- Blue front half of a toy robot's lower body; it encloses the drive.
- Datum: floor under the axle's middle; x sideways, y back, z up, in mm.
- The rear half meets it at y 0. Its four screw tubes end at y -8, at x/z ±31.5/14 and ±33/40. All screws are 2.3 mm.
- A white chest panel fills its front. The panel's edge lies on a cone with apex (0, 25, 45), through these x/z points at y -40, both sides: 0/13, 14/12.8, 24/14.5, 30.5/21, 34.5/32, 43/45, 58/58, 87/69.
- Two chest bosses end at (±17, -26.5, 24.5); each pulls up with 25 N.
- Axle sleeves, 9.8 across, pass at z 27.5. Tyres start at x ±44.4.
- A floor plate of radius 34.8 has a rim of radius 36 from z 5.85 to 7.35; knocks from below push it up.
- Stay 2 mm off the floor. 100,000 a year.

The shape is a bell with a round fender toward each wheel, open in front for the chest. I mould it in ABS, 2.2 mm thick, which gives a glossy coloured shell and holds thread-forming screws. It parts at y 0, where a 1.4 mm tongue locates the rear half.

Four bosses with 1.85 mm pilots end at y -8 to meet the tubes. Two brackets, 2.2 mm thick, reach in from the sides behind the chest's bosses. Each joins the wall as two ribs, so there is no thick lump to sink.

The opening leaves only a low band under the chest. A shelf about 1 mm thick at z 8.4 stiffens it and stops the floor plate's rim from lifting more than about 0.5 mm. The fender's flat is at x 43.7, 0.7 mm from the tyre, and its sleeve hole is 10 mm. Fifteen notches 1.6 mm wide decorate the hem.

The model, in CadQuery:

```python
"""Front skirt."""

import math
import cadquery as cq

DEPTH = 81
WALL = 2.2
DRAFT = 1  # shells, degrees
FINE = 0.7  # draft of bosses, ribs and bores
LIP, LIP_PLAY = 1.4, 0.1  # tongue on the front halves, rebate in the rear ones
PILOT_D = 1.85
CLEAR_D = 2.5
BOSS_D = 5
NECK_W = 18
NECK_D = 16
HEM_Z, FLOOR_Z, FLOOR_R, TOP_Z = 6.2, 3, 37, 67.5
BELL = [(41, -10), (DEPTH / 2, HEM_Z), (40, 19), (39, 30), (36.8, 42), (33.3, 54), (31.4, 60), (29.8, 64), (26.5, 67), (19, 68.5)]  # radius, height
AXLE_Z = 27.5
FENDER_R, FENDER_X, FENDER_BLEND = 23, 43.7, 5
SEAM_APEX_Y, SEAM_Y = 25, -40  # a white panel sits in a cone, from an apex at the first depth through its edge at the second
BIB_SEAM = 45, [(0, 13), (14, 12.8), (24, 14.5), (30.5, 21), (34.5, 32), (43, 45), (58, 58), (87, 69)]  # the apex's height, and the edge
NOTCHES, NOTCH_PITCH, NOTCH_W, NOTCH_Z = 15, 3.1, 1.6, (5.9, 7.2)
OPENING_R = 35  # in the floor, for the base
SKIRT_SCREWS = [(-31.5, 14), (31.5, 14), (-33, 40), (33, 40)]
BODY_JOINT_Y = -8
BIB_SCREWS, BIB_Y = [(-17, 24.5), (17, 24.5)], -26.5  # front of the skirt's two brackets
SHELF_Y, SHELF_Z, SHELF_R = -21, 8.4, 30  # inside the front skirt
SHOULDER_X = 37.5
SHOULDER_Z = 62
SHOULDER_TILT = 10
PEG_D = 9
SHOULDER_BORE = 9.2
COLLAR_D = 11
SHOULDER_SEAT = -7.2
RING_AT = -10.4
SHOULDER_PAD = -12.2
RING_CORD, RING_SQUEEZE, GROOVE_W = 1, 0.2, 1.3  # the friction ring lies on the peg, in a groove of the bore
SLEEVE_D = 9.8
SIDES = (-1, 1)


def tan(degrees):
    return math.tan(math.radians(degrees))


def rod(start, end, d, taper=0.0):
    """A round bar, d across at its start, that widens toward its end by the taper."""
    start = cq.Vector(start)
    way = cq.Vector(end) - start
    if not taper:
        return cq.Workplane(obj=cq.Solid.makeCylinder(d / 2, way.Length, start, way))
    return cq.Workplane(obj=cq.Solid.makeCone(d / 2, d / 2 + way.Length * tan(taper), way.Length, start, way))


def pilot(start, end, d=PILOT_D):
    """The cored hole of a thread-forming screw."""
    return rod(start, end, d, -FINE)


def block(xs, ys, zs):
    """A box between the given bounds."""
    size = [abs(b - a) for a, b in (xs, ys, zs)]
    return cq.Workplane("XY", origin=(min(xs), min(ys), min(zs))).box(*size, centered=False)


def across(y):
    """The workplane at that depth: x to the right, z up, extruding toward the front."""
    return cq.Workplane("XZ", origin=(0, y, 0))


def trim(point, outward):
    """All that lies outside a flat on a front half, with its draft."""
    normal = cq.Vector(outward) + cq.Vector(0, -tan(DRAFT), 0)
    return cq.Workplane(cq.Plane(point, normal=normal)).rect(300, 300).extrude(100)


def slab(y0, y1):
    return block((-80, 80), (y0, y1), (-20, 160))


def inset_points(curve, inset, count):
    """Points that lie inset to the left of a curve in the XY plane."""
    points = []
    for k in range(count + 1):
        p, t = curve.positionAt(k / count), curve.tangentAt(k / count)
        points.append((p.x - t.y * inset, p.y + t.x * inset))
    return points


def wall_y(room, x, z):
    """Where the front wall of a room lies, straight ahead of a place."""
    ahead = cq.Edge.makeLine(cq.Vector(x, 0, z), cq.Vector(x, -60, z))
    return min(v.Y for v in ahead.intersect(room.val()).Vertices())


def with_bosses(shell, clip, room, places, tip_y):
    """The shell with screw bosses that grow from its wall back to tip_y, cored down to the wall."""
    for x, z in places:
        shell = shell.union(rod((x, tip_y, z), (x, -45, z), BOSS_D, FINE).intersect(clip))
        shell = shell.cut(pilot((x, tip_y, z), (x, wall_y(room, x, z) + 0.2, z)))
    return shell


def bell(inset):
    side = inset_points(cq.Edge.makeSpline([cq.Vector(r, z, 0) for r, z in BELL]), inset, 40)
    return (
        cq.Workplane("YZ")
        .spline(side)
        .lineTo(0, side[-1][1])
        .lineTo(0, side[0][1])
        .close()
        .revolve(360, (0, 0), (0, 1))
    )


def hem_cone(inset):
    """The cone that turns the skirt in, from its hem to its floor."""
    slope = (DEPTH / 2 - FLOOR_R) / (HEM_Z - FLOOR_Z)
    bottom = FLOOR_R - slope * FLOOR_Z - inset * math.hypot(1, slope)
    return (
        cq.Workplane("YZ")
        .polyline([(0, 0), (bottom, 0), (bottom + slope * 80, 80), (0, 80)])
        .close()
        .revolve(360, (0, 0), (0, 1))
    )


def body_skin(inset):
    """The bell with a fender blended in toward each wheel; its flats have the draft of a front half."""
    fenders = cq.Workplane("YZ", origin=(-55, 0, AXLE_Z)).circle(FENDER_R - inset).extrude(110)
    skin = (
        bell(inset)
        .union(fenders)
        .edges()
        .filter(lambda e: e.geomType() == "BSPLINE" and abs(e.Center().x) > 20)
        .fillet(FENDER_BLEND + inset)
        .cut(slab(1 - BODY_JOINT_Y, 80))
    )
    for side in SIDES:
        skin = skin.cut(trim((side * (FENDER_X - inset), 0, 0), (side, 0, 0)))
    skin = skin.cut(trim((0, 0, TOP_Z - inset), (0, 0, 1)))
    skin = skin.cut(trim((0, 0, FLOOR_Z + inset), (0, 0, -1)))
    return skin.intersect(hem_cone(inset))


def shoulder(side):
    """A shoulder's frame: z along its axis and outward, x toward the front."""
    tilt = math.radians(SHOULDER_TILT)
    return cq.Plane((side * SHOULDER_X, 0, SHOULDER_Z), (0, -1, 0), (side * math.cos(tilt), 0, math.sin(tilt)))


def body_room():
    room = body_skin(WALL)
    for side in SIDES:  # a pad round each shoulder's bore
        pad = (
            cq.Workplane(shoulder(side))
            .transformed(rotate=(0, DRAFT, 0), offset=(0, 0, SHOULDER_PAD))
            .polyline([(-5, side * 6.3), (20, side * 6.8), (20, -side * 12), (-5, -side * 12)])
            .close()
            .extrude(10)
        )
        room = room.cut(pad)
    return room


def body_openings():
    """One half of the openings for neck, shoulders, axle and base."""
    openings = across(WALL).moveTo(0, TOP_Z).rect(NECK_W + 0.3, 8).extrude(NECK_D / 2 + WALL + 0.1, taper=DRAFT)
    for side in SIDES:
        for d, start, end in (  # the bore, the seat of the arm's collar, and the friction ring's groove
                (SHOULDER_BORE, SHOULDER_PAD - 1, 0), (COLLAR_D + 0.4, SHOULDER_SEAT, 0),
                (PEG_D + 2 * (RING_CORD - RING_SQUEEZE), RING_AT - GROOVE_W / 2, RING_AT + GROOVE_W / 2)):
            openings = openings.union(
                cq.Workplane(shoulder(side)).workplane(offset=start).moveTo(-3, 0).slot2D(6 + d, d).extrude(end - start)
            )
    axle_d = SLEEVE_D + 0.2
    axle = cq.Workplane("YZ").moveTo(3, AXLE_Z).slot2D(6 + axle_d, axle_d).extrude(FENDER_X + 1, both=True)
    base = cq.Workplane("XY").moveTo(0, 3).slot2D(6 + 2 * OPENING_R, 2 * OPENING_R, 90).extrude(FLOOR_Z + WALL + 1)
    return openings.union(axle).union(base)


def body_shell(clip, room):
    """The front half of the whole body, with its tongue, from which the skirt is cut."""
    return (
        body_skin(0)
        .cut(slab(0, 80))
        .union(clip.intersect(slab(-1, LIP)))
        .cut(room)
        .cut(body_openings())
    )


def seam_cone(seam):
    """The cone in which a white panel sits, so that its edge meets the skirt's squarely."""
    height, edge = seam
    points = [(-x, z) for x, z in edge[:0:-1]] + edge
    rim = inset_points(cq.Edge.makeSpline([cq.Vector(x, z, 0) for x, z in points]), 0, 40)
    wires = []
    for size in (0.3, 1.15):
        low = [(x * size, height + (z - height) * size) for x, z in rim]
        high = height + (200 - height) * size
        wires.append(
            across(SEAM_APEX_Y + (SEAM_Y - SEAM_APEX_Y) * size)
            .spline(low)
            .lineTo(low[-1][0], high)
            .lineTo(low[0][0], high)
            .close()
            .val()
        )
    return cq.Workplane(obj=cq.Solid.makeLoft(wires, True))


def bracket(x, z, front):
    """The lug on the skirt to which the chest is screwed, from its back face to the given front."""
    side = math.copysign(1, x)
    back = BIB_Y + WALL
    lug = across(back).moveTo(x + side * 6.5, z).slot2D(20, 7).extrude(back - front, taper=-FINE)
    # it meets the wall as two ribs
    gap = across(back).moveTo(x + side * 13.8, z).rect(12, 3.8).extrude(back - front, taper=FINE)
    return lug.cut(gap)


def notches():
    """Grooves up the turned-in hem, which break through at their top."""
    cutters = (
        cq.Workplane("XZ", origin=(0, -28, NOTCH_Z[1] - 4))
        .rarray(NOTCH_PITCH, 1, NOTCHES, 1)
        .slot2D(8, NOTCH_W, 90)
        .extrude(15)
    )
    return cutters.cut(hem_cone(WALL * 0.45).intersect(block((-50, 50), (-50, 0), (-1, NOTCH_Z[0]))))


def make_front_skirt():
    clip = body_skin((WALL + LIP_PLAY) / 2)
    room = body_room()
    skirt = body_shell(clip, room)
    for x, z in BIB_SCREWS:
        skirt = skirt.union(bracket(x, z, -36).intersect(clip))

    panel = seam_cone(BIB_SEAM)
    bracket_room = body_skin(WALL + 0.3)
    for x, z in BIB_SCREWS:
        panel = panel.cut(block((x - 12, x + 12), (BIB_Y, BIB_Y + WALL + 1), (z - 5, z + 5)).intersect(bracket_room))
    skirt = skirt.cut(panel)

    for x, z in BIB_SCREWS:
        skirt = skirt.cut(rod((x, BIB_Y - 1, z), (x, BIB_Y + WALL + 1, z), CLEAR_D))
    skirt = skirt.cut(notches())

    # stiffens the band under the chest, and holds the floor plate's rim down in a knock from below
    shelf = (
        across(SHELF_Y)
        .moveTo(0, SHELF_Z)
        .rect(DEPTH, 1)
        .extrude(DEPTH / 2 + SHELF_Y + 1, taper=-FINE)
        .cut(cq.Workplane("XY").circle(SHELF_R).extrude(2 * SHELF_Z, both=True))
    )
    skirt = skirt.union(shelf.intersect(clip))
    return with_bosses(skirt, clip, room, SKIRT_SCREWS, BODY_JOINT_Y)


result = make_front_skirt()
```
